- A two-part shell closes the wire end of a nine-way plug and holds its lead, so that a pull doesn't reach the contacts. This is one of the two parts.
- Datum: the plug's wire face; the lead's axis lies in the joint between the parts.
- Plug: 13.62 mm square. At the wire face it has a flange 15.62 mm wide, 6.8 mm high and 1.2 mm thick. Its latch starts 4.5 mm ahead of the datum and must stay free.
- Lead: 6 mm, in a soft sleeve 7.4 mm across. Five cores fan out to contacts 4.14 mm apart.
- Fasteners to use: two M2 × 10 pan-head screws, heads 4 mm wide, with nuts 4 mm across flats and 1.6 mm thick.
- Handled often, inside a machine's duct.
- 20,000 a year; one mould is wanted.

One mould means two like halves. Each has a round seat for a screw's head on one side and a hexagon trap for the other screw's nut, so a half turned over meets its partner. PA6-GF30 is tough enough for handling and moulds thin walls.

A half is 19 mm wide, 22 mm long and 8 mm high. It grips the plug over 3 mm ahead of the wire face, short of the latch. A groove takes the plug's flange, so a pull goes into the shell. About 1.1 mm of wall covers the plug.

The lead's bore is 7.1 mm for the 7.4 mm sleeve, and the 0.3 mm squeeze holds it. The screws sit 12 mm apart beside that bore, where the clamping is needed. Head and nut seat 4 mm from the joint: 8 mm between them leaves 2 mm of screw for the 1.6 mm nut.

Over the lead the half is only 6 mm high, and it rises to 8 mm towards the plug.

The part in CadQuery (millimetres):

```python
"""Plug shell. One half: a seat for a screw's head on one side, and a trap for the other's nut.
The joint is on z = 0 and the shell's lead end on y = 0; the plug's wire face, the brief's datum, is at y = 19."""

import math

import cadquery as cq

PLUG_PITCH = 4.14
PLUG_RIM = 1.2
SHELL, SHELL_SCREWS, SHELL_SCREW_Y, SHELL_GRIP = (19, 22, 8), 12, 3.6, 3
SHELL_NECK, SHELL_RAMP = 6, (7, 13)  # a half is thinner where it clamps the lead, and rises between these lengths
SHELL_SEAT = 4  # of screw head and nut
SLEEVE_D = 7.4
CLEAR = {2: 2.2, 3: 3.4}


def shell_room():
    """What the core leaves free in a half of the plug's shell."""
    half, back = (3 * PLUG_PITCH + PLUG_RIM) / 2 + 0.1, SHELL[1] - SHELL_GRIP
    r = SLEEVE_D / 2 - 0.15
    room = (
        cq.Workplane("XZ")
        .workplane(offset=1)
        .moveTo(-r, 0)
        .threePointArc((0, r), (r, 0))
        .close()
        .extrude(-11)
    )
    for wide, start, end, high in (
        (half - 1, 8.5, back + 0.5, SHELL_NECK - 1.2),
        (half - 1, SHELL_RAMP[1], back + 0.5, half),
        (half + 0.07, back - 0.05, SHELL[1] + 1, half),
        (half + 1.1, back - 0.1, back + 1.35, half / 2 + 0.2),
    ):
        room = room.union(
            cq.Workplane("XY")
            .center(0, (start + end) / 2)
            .rect(2 * wide, end - start)
            .extrude(high, taper=0.6)
        )
    return room


def hexagon(apothem):
    """Corners of a hexagon with flats towards -x and +x."""
    r = apothem / math.cos(math.radians(30))
    return [(r * math.cos(math.radians(a)), r * math.sin(math.radians(a))) for a in range(30, 390, 60)]


outline = cq.Sketch().rect(*SHELL[:2]).vertices().fillet(0.8)
shell = (
    cq.Workplane("XY", origin=(0, SHELL[1] / 2, 0))
    .placeSketch(outline)
    .extrude(SHELL[2], taper=1)
    .faces(">Z")
    .edges()
    .chamfer(0.3)
)

ramp = (
    cq.Workplane("YZ")
    .polyline([(0, SHELL_NECK), (SHELL_RAMP[0], SHELL_NECK), (SHELL_RAMP[1], SHELL[2]), (0, SHELL[2])])
    .close()
    .extrude(SHELL[0], both=True)
)
shell = shell.cut(ramp).cut(shell_room())

for x in (-SHELL_SCREWS / 2, SHELL_SCREWS / 2):
    shell = shell.cut(
        cq.Workplane(
            obj=cq.Solid.makeCone(CLEAR[2] / 2, CLEAR[2] / 2 + 0.1, SHELL[2], pnt=cq.Vector(x, SHELL_SCREW_Y, 0))
        )
    )

head = cq.Solid.makeCone(
    2.1, 2.2, SHELL[2] - SHELL_SEAT, pnt=cq.Vector(-SHELL_SCREWS / 2, SHELL_SCREW_Y, SHELL_SEAT)
)
nut = (
    cq.Workplane("XY", origin=(SHELL_SCREWS / 2, SHELL_SCREW_Y, SHELL_SEAT))
    .polyline(hexagon(2.05))
    .close()
    .workplane(offset=SHELL[2])
    .polyline(hexagon(2.05 + SHELL[2] * math.tan(math.radians(1))))
    .close()
    .loft(ruled=True)
)
shell = shell.cut(cq.Workplane(obj=head)).cut(nut)

result = shell
```
